Both antennas of a small FPV aircraft go on one part at the back of its roof. It sits on the top plate over two posts at x = 24.5, y = ±10.7 from the centre, tail toward +x, and the posts' M2 screws can pass through it. The plate ends at x = 27.8 and is open between the posts.

The video antenna has a stem 3.5 mm across in a soft sheath and should stand upright when the aircraft flies fast, about 35° nose down. Its lead goes down through your part, plug first; the plug is 2.05 x 2.6 mm in section. The control antenna is a T lying crosswise: 3 mm across at the roots, with a 4.2 mm body 12.6 mm long in the middle and a lead to the rear. It's already wired when you fit it, so it can't be threaded in endwise. 150 a year.

The video antenna sets the main feature: a mast leaning back 36°, 17 mm long and 5.8 across. Two rings of 3.2 mm in its 3.8 mm bore bite into the soft sheath. The plug measures 3.3 mm across its corners and wouldn't pass, so a 2.35 x 2.9 mm slot notches the rings for it.

The foot is 2 mm thick and 28 wide, held by the post screws. Behind the plate's edge it carries two eyes, each 7.5 mm long, with 13 mm between them for the T's thick body. Their 2.8 mm bores open downward through a 2.2 mm throat, so the wired antenna snaps in from below.

PA12 prints this in one piece, standing on its foot. The rings are gauged after printing, since a loose one would let the stem slip.

The model, in FreeCAD:

```python
"""Antenna mount."""

import math

import FreeCAD as App
import Part
from FreeCAD import Vector

M2_CLEAR = 2.2
UFL_BASE_W = 2.6
UFL_BASE_T = 0.35
UFL_MATED_H = 2.4
POST_X = 24.5
REAR_POST_Y = 10.7
REAR_POSTS = [(POST_X, -REAR_POST_Y), (POST_X, REAR_POST_Y)]
LEAD_IN = 0.3
GRIP_LAND = 1.0
GRIP_INSET = 1.2
MOUNT_FRONT, MOUNT_BACK, MOUNT_W, MOUNT_T, MOUNT_R = 20.5, 35.0, 28.0, 2.0, 2.5
MAST_X, MAST_LEAN, MAST_D, MAST_L = 25.2, 36, 5.8, 17.0
MAST_BORE, MAST_GRIP, MAST_RING_Z = 3.8, 3.2, 4.0  # two rings bite into the stem's soft sheath
MAST_PLUG_PLAY = 0.3  # the rings don't stretch, so they are notched for the corners of the antenna's plug
EYE_X, EYE_H, EYE_D, EYE_BORE, EYE_L = 32.8, 3.8, 6.0, 2.8, 7.5
EYE_THROAT = 2.2  # the eyes are too stiff to thread, so they are open below and the antenna snaps in
DIPOLE_ROOT_D = 3.0


def ringed_bore(d, grip, start, end, rings):
    """A bore that narrows to a gripping ring at each of the heights; the rings' flanks are their lead-ins."""
    land, foot = GRIP_LAND / 2, (GRIP_LAND + d - grip) / 2
    wall = [point for z in rings for point in ((d / 2, z - foot), (grip / 2, z - land), (grip / 2, z + land), (d / 2, z + foot))]
    outline = [(0, start), (d / 2, start), *wall, (d / 2, end), (0, end), (0, start)]
    profile = Part.Face(Part.makePolygon([Vector(x, 0, z) for x, z in outline]))
    return profile.revolve(Vector(0, 0, 0), Vector(0, 0, 1), 360)


MAST = App.Placement(Vector(MAST_X, 0, MOUNT_T), App.Rotation(Vector(0, 1, 0), MAST_LEAN))
MAST_RINGS = (MAST_RING_Z, MAST_L - GRIP_INSET)
EYE_YS = ((MOUNT_W - EYE_L) / 2, (EYE_L - MOUNT_W) / 2)

bore = ringed_bore(MAST_BORE, MAST_GRIP, -MAST_D, MAST_L, MAST_RINGS)

# mast, cut off level inside the foot
mast = Part.makeCylinder(MAST_D / 2, MAST_L + MAST_D / 2, Vector(0, 0, -MAST_D / 2))
mast = mast.transformed(MAST.toMatrix())
mast = mast.cut(Part.makeBox(4 * MAST_D, 4 * MAST_D, MAST_D, Vector(MAST_X - 2 * MAST_D, -2 * MAST_D, MOUNT_T / 2 - MAST_D)))

# foot, with its front corners rounded and a gap between the eyes
foot = Part.makeBox(MOUNT_BACK - MOUNT_FRONT, MOUNT_W, MOUNT_T, Vector(MOUNT_FRONT, -MOUNT_W / 2, 0))
corners = [e for e in foot.Edges if e.BoundBox.ZLength > MOUNT_T / 2 and abs(e.CenterOfMass.x - MOUNT_FRONT) < 0.01]
foot = foot.makeFillet(MOUNT_R, corners)
gap = MOUNT_W - 2 * EYE_L
foot = foot.cut(Part.makeBox(EYE_D, gap, MOUNT_T, Vector(EYE_X - EYE_D / 2, -gap / 2, 0)))

eyes = []
for y in EYE_YS:
    side = y - EYE_L / 2
    sides = Part.makePolygon([
        Vector(EYE_X - EYE_D / 2, side, EYE_H),
        Vector(EYE_X - EYE_D / 2, side, 0),
        Vector(EYE_X + EYE_D / 2 - LEAD_IN, side, 0),
        Vector(EYE_X + EYE_D / 2, side, MOUNT_T),
        Vector(EYE_X + EYE_D / 2, side, EYE_H),
    ])
    top = Part.Arc(
        Vector(EYE_X + EYE_D / 2, side, EYE_H),
        Vector(EYE_X, side, EYE_H + EYE_D / 2),
        Vector(EYE_X - EYE_D / 2, side, EYE_H),
    ).toShape()
    eyes.append(Part.Face(Part.Wire(sides.Edges + [top])).extrude(Vector(0, EYE_L, 0)))

mount = foot.multiFuse([mast] + eyes).removeSplitter()

# the eyes' bore, throat and flared mouth
eye_bore = Part.makeCylinder(EYE_BORE / 2, MOUNT_W, Vector(EYE_X, -MOUNT_W / 2, EYE_H), Vector(0, 1, 0))
throat = Part.makeBox(EYE_THROAT, MOUNT_W, EYE_H, Vector(EYE_X - EYE_THROAT / 2, -MOUNT_W / 2, 0))
mouth_bottom = (DIPOLE_ROOT_D + LEAD_IN) / 2
mouth_top = mouth_bottom - MOUNT_T / math.tan(math.radians(75))
mouth = Part.Face(Part.makePolygon([
    Vector(EYE_X - mouth_bottom, -MOUNT_W / 2, 0),
    Vector(EYE_X + mouth_bottom, -MOUNT_W / 2, 0),
    Vector(EYE_X + mouth_top, -MOUNT_W / 2, MOUNT_T),
    Vector(EYE_X - mouth_top, -MOUNT_W / 2, MOUNT_T),
    Vector(EYE_X - mouth_bottom, -MOUNT_W / 2, 0),
])).extrude(Vector(0, MOUNT_W, 0))
for tool in (eye_bore, throat, mouth):
    mount = mount.cut(tool)

plug_t, plug_w = UFL_MATED_H - UFL_BASE_T + MAST_PLUG_PLAY, UFL_BASE_W + MAST_PLUG_PLAY
plug = Part.makeBox(plug_t, plug_w, MAST_L, Vector(-plug_t / 2, -plug_w / 2, 0))
for tool in (bore, plug):
    mount = mount.cut(tool.transformed(MAST.toMatrix()))

for x, y in REAR_POSTS:
    mount = mount.cut(Part.makeCylinder(M2_CLEAR / 2, 3 * MOUNT_T, Vector(x, y, -MOUNT_T)))

result = mount.removeSplitter()
Part.show(result)
```
